A small brake in a robot's wrist must slip at 0.7 N m, so that a sudden stop doesn't break the gear. A ground stainless steel star, with a round 26 mm body, is squeezed between two washers by 160 N of spring force. Design the washer. It must turn with an 18 mm shaft that has one flat, 8 mm from its centre, and slide along it as the parts wear. A locking pin 3.5 mm thick, wider than the 2.6 mm star, comes in to 13.5 mm from the axis. The brake runs dry and slips only now and then. Six hundred washers go into a year's robots.

Slip torque depends on friction and radius, so I choose the material and the ring's width first. Phosphor bronze runs dry against stainless steel without seizing. Laser cutting gives the outline from sheet, and grinding both faces makes them flat and parallel.

The outside is 26 mm, the same as the star's body. The locking pin overlaps the washers' thickness, and this leaves it 0.5 mm of room.

The bore is 18.2 mm with a flat 8.1 mm from the centre. The flat keys the washer to the shaft, and 0.1 mm of play lets it slide.

The mean radius is 11 mm. With friction at 0.2, two faces give 2 x 0.2 x 160 x 0.011 = 0.7 N m. The pressure is 160/271 = 0.6 MPa, which is low for bronze. A thickness of 1.2 mm leaves enough edge for the flat to drive.

The model, in FreeCAD:

```python
"""Slim friction washer."""

import FreeCAD as App
import Part
from FreeCAD import Vector

FRICTION_T = 1.2
SHAFT_FLAT = 1
BRAKE_STROKE = 4
end = 18

star_tip = end / 2 + 8
clutch_od = 2 * (star_tip - BRAKE_STROKE)

bore = Part.makeCylinder(end / 2 + 0.1, FRICTION_T)
flat = Part.makeBox(4, 20, FRICTION_T, Vector(end / 2 - SHAFT_FLAT + 0.1, -10, 0))
bore = bore.cut(flat)

washer = Part.makeCylinder(clutch_od / 2, FRICTION_T).cut(bore)

result = washer
Part.show(result)
```
